Design the body of a peristaltic pump for farm spray liquids, 10,000 a year. It mounts on a plate in front of a gear motor that has a 22 mm boss and four M5 threads on a 30 mm square. From the plate, three 28 mm rollers orbit the shaft at 32.3 mm radius, between 12 and 56 mm out, driven with 2.5 N m. They squeeze two tubes, 14.3 mm outside and 9.5 mm bore, lying 23 and 45 mm out; the tubes come and go on one side, in line with manifolds 42.85 mm to each side of the shaft. A lid with the shaft's end bearing closes the body at 62 mm, and comes off with hand tools whenever the tubes are changed.

The track's radius decides whether the pump seals. The rollers reach 46.3 mm, and a shut tube has two walls of 2.4 mm, 4.8 mm in all. A 50 mm track at the floor, opening by 0.5° of draft, leaves 3.9 mm at the inner tube and 4.1 mm at the outer: a squeeze of about 19 and 15%. The difference is the price of a moulded track without machining, and tube life needs a test.

The body is a U: a half circle for the track, then straight sides down to the wall where the tubes pass. Four 14.5 mm ports there are drilled, because they lie across the mould's draw.

PA6-GF30 keeps the track stiff, and only the tubes touch the liquid. Walls and floor are 4 mm. A 22.2 mm hole centres the body on the motor's boss, with four screw holes around it. Three outside columns take the lid's screws, and are cored from behind so that they do not sink.

CAD program (FreeCAD, mm):

```python
"""Pump housing."""

import math
import FreeCAD as App
import Part
from FreeCAD import Vector

TRACK_R, PUMP_WALL, PUMP_DEPTH, PUMP_FOOT, DECKS = 50, 4, 62, -62, (23, 45)
PUMP_TUBE = (14.3, 9.5)
PUMP_SCREWS = [(x, y) for x in (-15, 15) for y in (-15, 15)]
LID_SCREWS = [(0, 57), (-57, -40), (57, -40)]
X, Y, Z = Vector(1, 0, 0), Vector(0, 1, 0), Vector(0, 0, 1)


def tan(degrees):
    return math.tan(math.radians(degrees))


def prism(wall, z0, z1, draft):
    """The pump plan lofted from z0 to z1, narrowing by the draft."""
    return Part.makeLoft([pump_plan(wall, z0), pump_plan(wall - (z1 - z0) * tan(draft), z1)], True, True)


def peg(at, d, z0, z1, draft):
    """A round boss or hole of diameter d at z0, narrowing to z1 by the draft."""
    height = abs(z1 - z0)
    return Part.makeCone(d / 2, d / 2 - height * tan(draft), height, Vector(*at, z0), Z if z1 > z0 else -Z)


PUMP_TUBE_R = TRACK_R - PUMP_TUBE[0] / 2


def pump_plan(wall, z):
    """A closed wire at height z: a round top on a straight foot, moved outward by wall."""
    r, foot = TRACK_R + wall, PUMP_FOOT - wall
    # centre and radius of each corner, with the angle at which its arc starts
    corners = [
        (TRACK_R - 1, PUMP_FOOT + 1, 1 + wall, -90),
        (0.01, 0.01, r - 0.01, 0),
        (-0.01, 0.01, r - 0.01, 90),
        (1 - TRACK_R, PUMP_FOOT + 1, 1 + wall, 180),
    ]
    arcs = []
    for x, y, radius, start in corners:
        angles = [math.radians(start + turn) for turn in (0, 45, 90)]
        arcs.append([Vector(x + radius * math.cos(a), y + radius * math.sin(a), z) for a in angles])
    edges = []
    for arc, following in zip(arcs, [*arcs[1:], arcs[0]]):
        edges.append(Part.Arc(*arc).toShape())
        edges.append(Part.LineSegment(arc[-1], following[0]).toShape())
    return Part.Wire(edges)


def pump_room():
    return prism(0, PUMP_WALL, PUMP_DEPTH + 1, -0.5)


def pump_holes():
    return [
        Part.makeCylinder(14.5 / 2, 8.3, Vector(i * PUMP_TUBE_R, PUMP_FOOT - PUMP_WALL - 1.3, z), Y)
        for i in (1, -1)
        for z in DECKS
    ]


housing = prism(PUMP_WALL, 0, PUMP_DEPTH, -0.5)
housing = housing.multiFuse([peg(at, 9, 0, PUMP_DEPTH, -0.5) for at in LID_SCREWS]).removeSplitter()

housing = housing.cut(pump_room())
housing = housing.cut(Part.makeCylinder(22.2 / 2, 6, Vector(0, 0, -1)))
for at in PUMP_SCREWS:
    housing = housing.cut(Part.makeCylinder(5.5 / 2, 6, Vector(*at, -1)))

for at in LID_SCREWS:
    housing = housing.cut(peg(at, 3.6, PUMP_DEPTH + 1, PUMP_DEPTH - 16, 0.6))
    housing = housing.cut(peg(at, 4.6, -1, PUMP_DEPTH - 20, 0.5))

for hole in pump_holes():
    housing = housing.cut(hole)

result = housing.removeSplitter()
Part.show(result)
```
